- Job: stop the two round plates of a vacuum gate valve level with the bore, so that they can then spread sideways onto their seats.
- Datum: bore axis and valve mid-plane. The end wall's face is 60 mm from the axis, with a blind M4 thread on the mid-plane.
- A shim, 1 mm thick as standard, goes against the wall. The plates' rims, 112 and 111.8 mm across, must stop about 56 mm from the axis.
- On arrival the plate edges lie between 5.2 and 9.5 mm either side of the mid-plane; under load each moves out another 1.5 mm.
- The housing is 22 mm wide inside, with weld seams in the corners of the end wall.
- Allow 1 kN of push. Ultra-high vacuum, no lubricant, bake-out at 200 °C, or 250 °C with the valve open.
- 1,000 a year.

The wall is 4 mm behind the plates' stopping place and the shim takes 1 mm, which leaves a stop 3 mm thick.

A plain disc does the job. At 21 mm across it reaches 10.5 mm either side of the mid-plane, so both plates still bear on it after spreading, and it keeps 0.5 mm from each housing wall. A 1.5 mm bevel on the edge toward the end wall clears the weld seams; without it the disc could sit on a bead and tilt.

The plates slide outward on the disc while pressed against it, with no lubricant. Phosphor bronze runs dry against stainless steel, and it has no zinc to evaporate in the vacuum.

A 4.5 mm centre hole takes an M4 screw, whose head stands between the plates. The screw must be drilled through along its axis, as a plain one would trap air in the blind thread, and silvered, so that it doesn't seize there without lubricant. The disc is turned from bar and parted off.

The part in OpenSCAD (millimetres):

```openscad
// End stop. z = 0 is the face on the shim, 59 mm from the bore axis; z points toward the bore.

$fn = 96;

CLEAR_4 = 4.5;
END_X = -73;
RAIL_INSET = 1;
RAIL_X = END_X + RAIL_INSET;
END_T = 12;
STOP_D = 21;
STOP_BEVEL = 1.5;
SHIM_T = 1;
GATE_D = 112;
STOP_T = -GATE_D / 2 - RAIL_X - END_T - SHIM_T;

rotate_extrude()
    polygon([
        [CLEAR_4 / 2, 0],
        [STOP_D / 2 - STOP_BEVEL, 0],
        [STOP_D / 2, STOP_BEVEL],
        [STOP_D / 2, STOP_T],
        [CLEAR_4 / 2, STOP_T]
    ]);
```
